Keep a 62 mm stainless shaft from touching the steel round it, which has a bore of 62.5 mm in one place and 63 mm in another, while it slides up to 45 mm behind a product seal. The ring sits in a groove of 65.1 mm diameter and at least 6.1 mm width, one of which is closed on both sides so that the ring must be squeezed together to enter; it may run without grease, warms from 20 to 135 °C during sterilising, and is needed 3,600 times a year.

Steel on steel would gall here once the grease is washed off, so the ring is of PTFE, which slides dry and stands 135 °C. It is turned and parted from tube.

The wall is 1.5 mm and the bore 62.1, which leaves the shaft 0.05 mm a side. The nearest steel is 0.25 mm away, so the shaft meets the ring first. At 6 mm the ring is just narrower than its groove.

PTFE grows far more than steel. Over a length of 200 mm round the ring and 115 K, it gains about 200 × 0.00012 × 115 = 2.8 mm. A closed ring would clamp the shaft. I cut a straight gap of 4 mm, which stays open when hot. The ends can also be slipped past each other, to coil the ring into the closed groove.

CAD program (FreeCAD, mm):

```python
"""Guide ring."""

import FreeCAD as App
import Part
from FreeCAD import Vector

SLIP = 0.1
GUIDE_T, GUIDE_W, GUIDE_SPLIT = 1.5, 6, 4  # the split closes by up to 2.8 at 135 C
BALANCER_D = 62

shaft_d = BALANCER_D
wall = GUIDE_T
width = GUIDE_W
gap = GUIDE_SPLIT

bore = shaft_d + SLIP
outside = bore + 2 * wall

part = Part.makeCylinder(outside / 2, width).cut(Part.makeCylinder(bore / 2, width))
split = Part.makeBox(4 * wall, gap, width, Vector(shaft_d / 2 - 2 * wall, -gap / 2, 0))

result = part.cut(split)
Part.show(result)
```
